A toy quadcopter has a foam pod over its electronics. This part closes the top of the pod and surrounds the power button.

Datum: x = 0 at mid-craft, tail toward +x, z = 0 at the top of the side ducts' rims; mm.

- The foam arch has a radius of 18.5 about a line at z -4.6 that falls 6.3 degrees toward the tail.
- Neighbouring guards leave an opening 45.8 long and 14.3 wide, from x -22.2 to 23.7, with corners of radius 5.15 and their outer surface 1.1 above the foam. They close only its ends: from x -18.2 to 20 its sides are open, with bare foam down to the side rims.
- Their tabs bear at (-18.2, 0, 14.2) and (19.2, 0, 10.1) and take 1.4 × 4 screws.
- The side rims begin at y ±18.5.
- The button at x 9.5 is 6.4 in diameter and moves 0.25. Its 7.9 flange must stay beneath.
- Screw heads, 2.7 across, must not stand proud.
- It comes off for every propeller change.
- 100,000 a year.

Since this cover comes off at every propeller change, it has only two screws and a tough material, polypropylene. It is a 1.1 mm shell that follows the foam arch and lies flush with the guards, with 0.15 mm of gap round the ends of its 45.5 × 14 mm middle.

Two straps, 8 mm wide, run down the sides to the duct rims and hold the arch against twisting. Each screw sits in a boss that reaches down to its tab. The head is sunk 2 mm below the surface onto a 0.9 mm floor, which leaves 3.1 mm of a 4 mm screw in the tab.

The button's hole is 7.1 mm across: 0.35 mm clear of the button all round, yet smaller than its flange, so the button can't fall out. There are also two 2 mm holes in the straps. The core is the foam's arch with pockets for the bosses, and pins in the other half form the sunk holes, so the mould needs no slides.

The model, in build123d:

```python
"""Pod cover."""

from functools import cache
from math import cos, radians, sin, tan
from build123d import *

DRAFT = 1
WING_EDGE = -7.5
HUMP_R = 18.5
HUMP_Z = -4.6
HUMP_SLOPE = 6.3
CLEAR_SMALL = 1.6
COVER_WALL = 1.1
COVER_ENDS = (-22, 23.5)
COVER_W = 14
COVER_R = 5
STRAP_W = 8
STRAP_HOLE = (0, 8.8)
STRAP_HOLE_D = 2
COVER_SCREWS = (-18.2, 19.2)
COVER_SINK = 2
COVER_SINK_D = 3
COVER_BOSS_D = 4.8
BUTTON_X = 9.5
BUTTON_D = 6.4
BUTTON_PLAY = 0.35


def sides(x, y):
    return [(x, y), (x, -y)]


def crest(x):
    """Height of the pod cover's top."""
    return HUMP_Z - x * tan(radians(HUMP_SLOPE)) + (HUMP_R + COVER_WALL) / cos(radians(HUMP_SLOPE))


def outline(points, plane=Plane.XY):
    with BuildSketch(plane) as shape:
        area = sum(a[0] * b[1] - a[1] * b[0] for a, b in zip(points, points[1:] + points[:1]))
        Polygon(*(points if area > 0 else points[::-1]), align=None)
    return shape.sketch


def oblong(x0, x1, y0, y1, r=0):
    with BuildSketch() as shape:
        with Locations(((x0 + x1) / 2, (y0 + y1) / 2)):
            RectangleRounded(abs(x1 - x0), abs(y1 - y0), r) if r else Rectangle(abs(x1 - x0), abs(y1 - y0))
    return shape.sketch


def prism(plan, z0, z1, draft=0):
    """A plan drawn from z0 up or down to z1, narrowing by the draft."""
    with BuildPart() as solid:
        extrude(plan, amount=abs(z1 - z0), dir=(0, 0, 1), taper=draft)
    return (solid.part if z1 > z0 else solid.part.mirror(Plane.XY)).moved(Pos(0, 0, z0))


def turned(profile, x=0, y=0):
    """A profile of (radius, z) revolved about an upright axis."""
    with BuildPart() as solid:
        revolve(outline(profile, Plane.XZ), Axis.Z)
    return solid.part.moved(Pos(x, y))


def post(x, y, z0, z1, d, draft=DRAFT):
    """A round boss or hole of diameter d at z0, narrowing toward z1."""
    return turned([(0, z0), (d / 2, z0), (d / 2 - abs(z1 - z0) * tan(radians(draft)), z1), (0, z1)], x, y)


def hump(r, x0, x1):
    """The pod's arch, which falls toward the tail."""
    with BuildPart() as solid:
        with BuildSketch(Plane((0, 0, HUMP_Z), x_dir=(0, 1, 0), z_dir=(cos(radians(HUMP_SLOPE)), 0, -sin(radians(HUMP_SLOPE))))):
            with BuildLine():
                arch = CenterArc((0, 0), r, 1, 178)
                Polyline(arch @ 1, (-r - 0.25, -15), (r + 0.25, -15), arch @ 0)
            make_face()
        extrude(amount=50, both=True)
        add(prism(oblong(x0, x1, -30, 30), WING_EDGE, 25, DRAFT), mode=Mode.INTERSECT)
    return solid.part


def cover_plan(grow=0):
    return oblong(COVER_ENDS[0] - grow, COVER_ENDS[1] + grow, -COVER_W / 2 - grow, COVER_W / 2 + grow, COVER_R + grow)


def tab_seat(end):
    """Height at which the pod cover's front (0) or rear (1) boss bears on a guard's tab."""
    return crest(COVER_SCREWS[end]) - COVER_SINK - 0.9


def cover_pins():
    return [turned([(0, 20), (COVER_SINK_D / 2 + 0.1, 20), (COVER_SINK_D / 2, crest(x) - COVER_SINK), (CLEAR_SMALL / 2, crest(x) - COVER_SINK), (CLEAR_SMALL / 2, tab_seat(end)), (0, tab_seat(end))], x)
            for end, x in enumerate(COVER_SCREWS)]


@cache
def make_pod_cover():
    with BuildSketch() as plan:
        add(cover_plan())
        Rectangle(STRAP_W, 50)
        fillet([v for v in plan.vertices() if abs(v.X) < STRAP_W and abs(v.Y) < COVER_W], 2)
        with Locations((BUTTON_X, 0)):
            Circle(BUTTON_D / 2 + BUTTON_PLAY, mode=Mode.SUBTRACT)
        with Locations(*sides(*STRAP_HOLE)):
            Circle(STRAP_HOLE_D / 2, mode=Mode.SUBTRACT)
    with BuildPart() as cover:
        add(hump(HUMP_R + COVER_WALL, -30, 30))
        add(hump(HUMP_R, -31, 31), mode=Mode.SUBTRACT)
        add(prism(plan.sketch, 0, 25), mode=Mode.INTERSECT)
        add([post(x, 0, crest(x) - 0.7, tab_seat(end), COVER_BOSS_D + 0.1) for end, x in enumerate(COVER_SCREWS)])
        add(cover_pins(), mode=Mode.SUBTRACT)
    return cover.part


result = make_pod_cover()
```
